This part ties motor, crank and head of a small diaphragm pump together. Datum: motor axis (x) crossing the chamber axis (z).

Motor face at x −20: 17.5 mm pilot, two M4 screws on a 29 mm circle at 45°. The crank sweeps 14.4 mm radius; the rod's eye, 8 mm wide at x 0, sweeps 17.5. The crank's set screw, at x −9, must be reachable from the back (+y), and the diaphragm's 10 mm hexagon by spanner from the end opposite the motor.

At z 33.7 a flat, 62 mm square head plate lands, with M3 screws on a 50 mm square and 2.5 mm pegs at (±27.5, 16). It clamps a rubber rim, 55 mm across and 1.5 thick, by 0.3; a bead below the rim is 1.5 deep with a 50.9 bore. The web flexes inside 48 mm. A bracket meets the base at z −24: M3 at x −11 and 1, y ±14.

Rod pull 92 N, 50 times a second. 3,000 a year.

One casting keeps the motor axis, deck and base in line, and 3,000 a year supports a die. A380 is stiff and carries heat off the motor. The die opens along the motor axis, with slides for deck and base.

The crankcase is a box open at the end, where the spanner enters. Inside it is 18.5 mm from the axis to the walls, 1 mm more than the rod's sweep. The side walls are 3.5 mm at the motor end and thin outward with the draft. The motor wall is 3 mm.

The deck is 6.5 mm thick at the motor's face. Draft thins it to 5.7 mm at the far screws, still almost two diameters of M3 thread. Its seat is milled 1.2 mm deep, so the 1.5 mm rim is squeezed 20% when the plate meets metal. A groove 1.5 mm deep, with a 51 mm inner wall, takes the bead and centres the rim. The web rolls over an edge of 1 mm radius. A 5 mm hole in the back wall admits the set screw and its key.

CAD program (FreeCAD, mm):

```python
"""Crank housing."""

import math
import FreeCAD as App
import Part
from FreeCAD import Vector

CLEAR_M4 = 4.5
DRAFT = 1
PILOT_D = 17.5
MOTOR_PCD = 29
MOTOR_RING = 4
MOTOR_SCREWS = [(s * MOTOR_PCD / 2 * math.cos(math.radians(45)), s * MOTOR_PCD / 2 * math.sin(math.radians(45))) for s in (-1, 1)]
BEARING_W = 6
SHOULDER_H = 2
WEIGHT_T = 8
SPACER_L = 3
WEIGHT_X = -BEARING_W / 2 - SHOULDER_H - WEIGHT_T
MOTOR_X = WEIGHT_X - SPACER_L - MOTOR_RING
SET_SCREW_X = WEIGHT_X + WEIGHT_T / 2
KEY_HOLE = 5
ROD_L = 25
SHIM = 0.5  # picked from 0.1 to 1 to leave 0.25 over the diaphragm's hub at the top of its stroke
INSERT_T = 2
INSERT_NECK = 5
CHAMBER_D = 48
MEMBRANE = 1.5
SQUEEZE = 0.3
EDGE_R = 1
SEAT_D, GROOVE_W, GROOVE_H = 57, 3, 1.5
ROD_REACH = ROD_L + SHIM + INSERT_NECK + INSERT_T + MEMBRANE / 2  # from the eye to the middle of the rubber
DECK_Z = ROD_REACH + MEMBRANE / 2 - SQUEEZE
HEAD, HEAD_R, HEAD_PITCH, DECK_W, DECK_T, STOCK = 62, 6, 50, 63, 6.5, 0.5
DECK_BORE, DECK_BORE_H, DECK_OPEN = CHAMBER_D - 2 * EDGE_R, 2.5, 39
HEAD_SCREWS = [(x * HEAD_PITCH / 2, y * HEAD_PITCH / 2) for x in (-1, 1) for y in (-1, 1)]
PEG_HOLE = 2.7
DECK_PEGS = [(-27.5, 16), (27.5, 16)]
CRANKCASE_W, CRANK_ROOM, CRANKCASE_END, GUSSET_END, MOTOR_WALL, BASE_Z = 44, 18.5, 6, 16, 3, -24
BASE_SCREWS = [(x, y) for x in (-11, 1) for y in (-14, 14)]
X, Y, Z = Vector(1, 0, 0), Vector(0, 1, 0), Vector(0, 0, 1)


def turned(points):
    """A profile of (radius, z) points, revolved about z."""
    corners = [Vector(r, 0, z) for r, z in points]
    return Part.Face(Part.makePolygon(corners + corners[:1])).revolve(Vector(0, 0, 0), Z, 360)


def ring(d, bore, z0, z1):
    return turned([(bore / 2, z0), (d / 2, z0), (d / 2, z1), (bore / 2, z1)])


def outline(x, z, width, height, r):
    """A rectangle across the x axis, centred at height z, with corners of radius r."""
    a, b = width / 2 - r, height / 2 - r
    corners = [(a, b), (-a, b), (-a, -b), (a, -b)]
    if r:
        arcs = [Part.makeCircle(r, Vector(u, v, 0), Z, 90 * i, 90 * i + 90) for i, (u, v) in enumerate(corners)]
        edges = []
        for i, arc in enumerate(arcs):
            edges += [Part.makeLine(arcs[i - 1].Vertexes[-1].Point, arc.Vertexes[0].Point), arc]
        wire = Part.Wire(edges)
    else:
        wire = Part.makePolygon([Vector(u, v, 0) for u, v in corners + corners[:1]])
    # local x, y and z become y, z and x
    wire.Placement = App.Placement(Vector(x, 0, z), App.Rotation(Vector(1, 1, 1), 120))
    return wire


def drafted(x0, x1, z, width, height, draft, r=0):
    """A block from x0 to x1 that narrows by the draft angle on its four sides."""
    d = abs(x1 - x0) * math.tan(math.radians(draft))
    start = outline(x0, z, width, height, r)
    end = outline(x1, z, width - 2 * d, height - 2 * d, r - d if r else 0)
    return Part.makeLoft([start, end], True, True)


def trimmed(shape, top):
    """The part of a shape between the base and a top height."""
    return shape.common(Part.makeBox(2 * HEAD, 2 * HEAD, top - BASE_Z, Vector(-HEAD, -HEAD, BASE_Z)))


def nearest_edge(shape, point):
    vertex = Part.Vertex(point)
    return min(shape.Edges, key=lambda e: e.distToShape(vertex)[0])


def deck_core():
    mouth, throat = (DECK_BORE - STOCK) / 2, DECK_OPEN / 2
    section = [(0, STOCK), (mouth, STOCK), (mouth - 0.3, -DECK_BORE_H), (throat + 0.2, 2 - DECK_T), (throat, -DECK_T - STOCK), (0, -DECK_T - STOCK)]
    return turned([(r, DECK_Z + z) for r, z in section])


def housing_casting():
    """The die parts at the motor's face; slides form the deck's top and the base."""
    wall_x = MOTOR_X + MOTOR_WALL
    casting = drafted(MOTOR_X, GUSSET_END, 0, CRANKCASE_W, 2 * (DECK_Z - 1), DRAFT)
    casting = casting.cut(drafted(wall_x, wall_x + HEAD, CRANK_ROOM, 2 * CRANK_ROOM, 4 * CRANK_ROOM, -1.5 * DRAFT, 2))
    wall_edges = [e for e in casting.Edges if MOTOR_X + 1 < e.CenterOfMass.x < wall_x + 1]
    wall_edges.sort(key=lambda e: e.CenterOfMass.z)
    casting = casting.makeFillet(1.5, wall_edges[:-1])

    points = [(CRANKCASE_END, -HEAD), (GUSSET_END, -HEAD), (GUSSET_END, DECK_Z - 3), (CRANKCASE_END, 5)]
    corners = [Vector(x, -HEAD, z) for x, z in points]
    casting = casting.cut(Part.Face(Part.makePolygon(corners + corners[:1])).extrude(Vector(0, 2 * HEAD, 0)))

    deck = [drafted(MOTOR_X, x, DECK_Z, DECK_W, 2 * DECK_T, DRAFT) for x in (HEAD / 2, -HEAD / 2)]
    casting = trimmed(casting.fuse(deck).removeSplitter(), DECK_Z + STOCK)
    casting = casting.makeFillet(HEAD_R, [e for e in casting.Edges if min(abs(e.CenterOfMass.x), abs(e.CenterOfMass.y)) > HEAD / 2 - 1])
    casting = casting.makeFillet(0.8, [nearest_edge(casting, Vector(wall_x, 0, DECK_Z - DECK_T))])
    casting = casting.cut(deck_core())
    return casting.cut(Part.makeCone(PILOT_D / 2 - 0.45, PILOT_D / 2 - 0.15, MOTOR_WALL, Vector(MOTOR_X, 0, 0), X))


housing = trimmed(housing_casting(), DECK_Z)
seat_h = MEMBRANE - SQUEEZE
housing = housing.cut(Part.makeCylinder(DECK_BORE / 2, DECK_BORE_H, Vector(0, 0, DECK_Z - DECK_BORE_H)))
housing = housing.cut(Part.makeCylinder(SEAT_D / 2, seat_h, Vector(0, 0, DECK_Z - seat_h)))
housing = housing.makeFillet(EDGE_R, [nearest_edge(housing, Vector(DECK_BORE / 2, 0, DECK_Z))])  # the diaphragm bends over this edge
housing = housing.cut(ring(SEAT_D, SEAT_D - 2 * GROOVE_W, DECK_Z - seat_h - GROOVE_H, DECK_Z))

holes = [Part.makeCylinder(1.5, DECK_T, Vector(x, y, DECK_Z - DECK_T)) for x, y in HEAD_SCREWS]  # M3
holes += [Part.makeCylinder(PEG_HOLE / 2, DECK_T, Vector(x, y, DECK_Z - DECK_T)) for x, y in DECK_PEGS]
holes.append(Part.makeCylinder(KEY_HOLE / 2, CRANKCASE_W, Vector(SET_SCREW_X, 0, 0), Y))  # for the set screw and its key
holes += [Part.makeCylinder(1.5, -BASE_Z - CRANK_ROOM, Vector(x, y, BASE_Z)) for x, y in BASE_SCREWS]  # M3
holes.append(Part.makeCylinder(PILOT_D / 2, MOTOR_WALL, Vector(MOTOR_X, 0, 0), X))
holes += [Part.makeCylinder(CLEAR_M4 / 2, MOTOR_WALL, Vector(MOTOR_X, y, z), X) for y, z in MOTOR_SCREWS]
housing = housing.cut(holes)

result = housing.removeSplitter()
Part.show(result)
```
